A flexible gripper finger has a root bar of soft polyurethane, 3.6 mm thick. M3 screws clamp it between two plastic faces, and without help they would squeeze the bar flat and work loose. Design the spacer that goes round each screw, inside the bar.

Along the screw's axis, on one side is a printed plastic floor with a 3.4 mm clearance hole. On the other is a brass threaded insert, 4 mm in outside diameter and flush with its face. The bar's hole will be moulded to suit your spacer, which has to stay in the bar while the finger is slid into place. The bar should still be held without rattle. Conditions are dry and indoors. There are four in each gripper, so 800 a year.

To hold the bar without crushing it, the spacer must be slightly shorter than the bar is thick. At 3.5 mm it lets the screw squeeze the 3.6 mm bar by 0.1 mm, about 3%, and then stops it.

The outside is 5 mm. With a 0.3 mm chamfer at each end the flat face is 4.4 mm across, so it covers the 4 mm insert and stands on brass there. The chamfers also help it into the soft hole, which must be no wider than 5 mm to hold it. The 3.2 mm bore clears an M3 screw.

On the other side only about 6 mm² bears on printed plastic, round the 3.4 mm hole. The screws must therefore be tightened lightly.

I turn it from C360 brass bar, which cuts cleanly and doesn't rust, then part it off and face it to length.

The part in OpenSCAD (millimetres):

```openscad
// Crush sleeve.

$fn = 96;

SLEEVE_EDGE = 0.3;
CRUSH_D = 5;
CRUSH_BORE = 3.2;
CRUSH_L = 3.5;

eps = 0.01;

// A solid of revolution about z from [radius, z] corners.
module turned(profile) {
    rotate_extrude() polygon(profile);
}

module sleeve(outside, bore, length, edge) {
    rim = outside / 2;
    difference() {
        turned([
            [0, 0],
            [rim - edge, 0],
            [rim, edge],
            [rim, length - edge],
            [rim - edge, length],
            [0, length]
        ]);
        translate([0, 0, -eps]) cylinder(h = length + 2 * eps, d = bore);
    }
}

sleeve(CRUSH_D, CRUSH_BORE, CRUSH_L, SLEEVE_EDGE);
```
